This is the bed of a desktop pick and place machine. Datum: top face, middle of the front edge; x right, y back, in mm.

- Stands on four posts: M8 bolts at x ±355, y 46 and 634.
- Side beams, 40 wide, at x ±390, y 130 to 645: M8 from below at y 170, 315, 460, 605; 6 mm dowels at y 240, 535.
- Feeder plates, 528 wide about x 17, fill y 5 to 149 and 561 to 665, flush with the top. Hangers: M5 at x -278.5, 312.5; y 15, 91, 579, 655.
- Nose bars: M4 at x -271, 25, 321; y 176, 509.
- Board clamp: M4 at x -59, 243, y 193; M5 at x -49, -17, 201, 233, y 494.
- Tray: M4 at x -208, -108; y 206, 466. Reference post: M4 at (-68, 482).
- Screen stand: M6 into the right side (x 420), y 309, 369, at 10.5 and 34.5 deep.
- Earth: M4 below, (-315, 560).
- Carries 100 kg; 200 a year.

Everything that must keep its place bolts to this one piece, so I want a stiff plate that takes threads directly. Aluminium 6061-T6 does, and at 840 x 680 x 45 mm it weighs 52 kg; steel would weigh 151 kg.

The thickness leaves 7.5 mm of metal above and below the stand's two rows of M6 threads. It also keeps the bed flat: the 410 mm wide web between the bays, taken as a beam over the 710 mm between posts, sags only 0.03 mm under its own 35 kg and the whole 100 kg spread along it.

Two bays, 530 mm wide, leave the feeder plates 1 mm at each side. Their corners have 11 mm radii, so a stout cutter can mill the full depth. The beams' bolts pass through from below, and their dowels sit in blind holes in the top. Threads in the top are 12 to 14 mm deep. A 1.5 mm chamfer breaks the top edges, where hands and boards pass.

CAD program (CadQuery, mm):

```python
"""Slab."""

import math
import cadquery as cq

SIDES = (-1, 1)
PITCH = {2: 0.4, 3: 0.5, 4: 0.7, 5: 0.8, 6: 1.0, 8: 1.25}
CLEAR = {2: 2.4, 3: 3.4, 4: 4.5, 5: 5.5, 6: 6.6, 8: 9.0}
LEAD_IN = 0.4
DOWEL_FIT = 0.02
BED_Z, SLAB_W, SLAB_D, SLAB_T = 280, 840, 680, 45
BAY_X, BAY_W, FRONT_BAY, REAR_BAY_Y, BAY_R = 17, 530, 150, 560, 11
BEAM_X = 390
BEAM_BOLT_Y = (170, 315, 460, 605)
BEAM_DOWEL_Y = (240, 535)
STONE_BEVEL = 1.5
POST_X, POST_Y = 355, (46, 634)
POSTS = [(s * POST_X, y) for s in SIDES for y in POST_Y]
SLAB_BOND = (-315, 560)
BOND_TAP = 10
NOSE_Y = (150, 535)
HANGER_X = 275
HANGER_Y = (53, 617)
HANGER_HOLES = (41, 76)
BAR_X = 25
BAR_T = 20
BAR_FLANGE = 12
BAR_SCREW_X = (-296, 0, 296)
CLAMP_X = 92
FIXED_JAW_Y = 201
JAW_SCREW_X = 151
ROD_X = 125
ROD_Y1 = 501
JAW_SCREW_Y = -8
ROD_STAND_T = 14
ROD_STAND_HOLES = 32
TRAY_AT = (-158, 336)
TRAY_POSTS = (100, 260)
MARK_AT = (-68, 482)
STAND_AT = (690, 104, 280)
STAND_TURN = -30
STAND_T = 4
ARM = (30, 40)
WALL_PLATE = (8, 132, 60)
WALL_SCREWS = (60, 24)
WALL_SHIFT = (38, 24)
WALL_Z = BED_Z - SLAB_T / 2
TURN = math.radians(STAND_TURN)
ARM_Y = STAND_T + ARM[0] / 2
ARM_START = (SLAB_W / 2 + WALL_PLATE[0] - STAND_AT[0] + ARM_Y * math.sin(TURN)) / math.cos(TURN)
WALL_Y = round(STAND_AT[1] + ARM_START * math.sin(TURN) + ARM_Y * math.cos(TURN)) + WALL_SHIFT[0]


def grid(a, b):
    """The four corners of a centred rectangle."""
    return [(s * a / 2, t * b / 2) for s in SIDES for t in SIDES]


def tapped(body, m, plane, spots, depth):
    """Blind threads; the tap drill goes three pitches deeper."""
    return (
        body.copyWorkplane(cq.Workplane(plane))
        .pushPoints(spots)
        .hole(m, depth)
        .pushPoints(spots)
        .hole(round(m - PITCH[m] + 0.01, 1), depth + 3 * PITCH[m])
    )


def moved(spots, at):
    return [(at[0] + x, at[1] + y) for x, y in spots]


BEAM_BOLTS = [(s * BEAM_X, y) for s in SIDES for y in BEAM_BOLT_Y]
BEAM_DOWELS = [(s * BEAM_X, y) for s in SIDES for y in BEAM_DOWEL_Y]
HANGERS = [(BAY_X + s * HANGER_X, y) for y in HANGER_Y for s in SIDES]
HANGER_SCREWS = [p for at in HANGERS for p in moved(grid(*HANGER_HOLES), at)]
BAR_SCREW_Y = BAR_T + BAR_FLANGE / 2
BAR_SCREWS = [(BAR_X + x, y) for x in BAR_SCREW_X for y in (NOSE_Y[0] + BAR_SCREW_Y, NOSE_Y[1] - BAR_SCREW_Y)]
JAW_SCREWS = [(CLAMP_X + s * JAW_SCREW_X, FIXED_JAW_Y + JAW_SCREW_Y) for s in SIDES]
ROD_STANDS = [(CLAMP_X + s * ROD_X, ROD_Y1 - ROD_STAND_T / 2) for s in SIDES]
ROD_STAND_SCREWS = [(x + s * ROD_STAND_HOLES / 2, y) for x, y in ROD_STANDS for s in SIDES]
TRAY_SCREWS = moved(grid(*TRAY_POSTS), TRAY_AT)
SLAB_THREADS = [
    (5, [(x, y) for x, y in HANGER_SCREWS if abs(x - BAY_X) > HANGER_X] + ROD_STAND_SCREWS, 12),
    (4, BAR_SCREWS + JAW_SCREWS + TRAY_SCREWS + [MARK_AT], 14),
]
WALL_BOLTS = [(WALL_Y + WALL_SHIFT[1] + y, WALL_Z + z) for y, z in grid(*WALL_SCREWS)]

w, left, right = SLAB_W / 2, BAY_X - BAY_W / 2, BAY_X + BAY_W / 2
top = cq.Plane((0, 0, 0), (1, 0, 0), (0, 0, 1))
side = cq.Plane((w, 0, -BED_Z), (0, 1, 0), (1, 0, 0))
bond = cq.Plane((*SLAB_BOND, -SLAB_T), (1, 0, 0), (0, 0, -1))

slab = (
    cq.Workplane(top)
    .polyline([
        (-w, 0), (left, 0), (left, FRONT_BAY), (right, FRONT_BAY), (right, 0), (w, 0),
        (w, SLAB_D), (right, SLAB_D), (right, REAR_BAY_Y), (left, REAR_BAY_Y), (left, SLAB_D), (-w, SLAB_D),
    ])
    .close()
    .extrude(-SLAB_T)
)
slab = slab.edges("|Z and (<Y or >Y)").fillet(2)
bay_corners = cq.selectors.BoxSelector((left - 1, FRONT_BAY - 1, -SLAB_T), (right + 1, REAR_BAY_Y + 1, 0))
slab = slab.edges("|Z").edges(bay_corners).fillet(BAY_R)
slab = slab.faces(">Z").edges().chamfer(STONE_BEVEL)

dowel = 6 - DOWEL_FIT
slab = (
    slab.copyWorkplane(cq.Workplane(top))
    .pushPoints(POSTS + BEAM_BOLTS)
    .hole(CLEAR[8], SLAB_T)
    .pushPoints(BEAM_DOWELS)
    .cskHole(dowel, dowel + 2 * LEAD_IN, 90, 12)
    .pushPoints(BEAM_DOWELS)
    .hole(5.8, 15)
)
for m, spots, depth in SLAB_THREADS:
    slab = tapped(slab, m, top, spots, depth)
slab = tapped(slab, 6, side, WALL_BOLTS, 16)
slab = tapped(slab, 4, bond, [(0, 0)], BOND_TAP)

result = slab
```
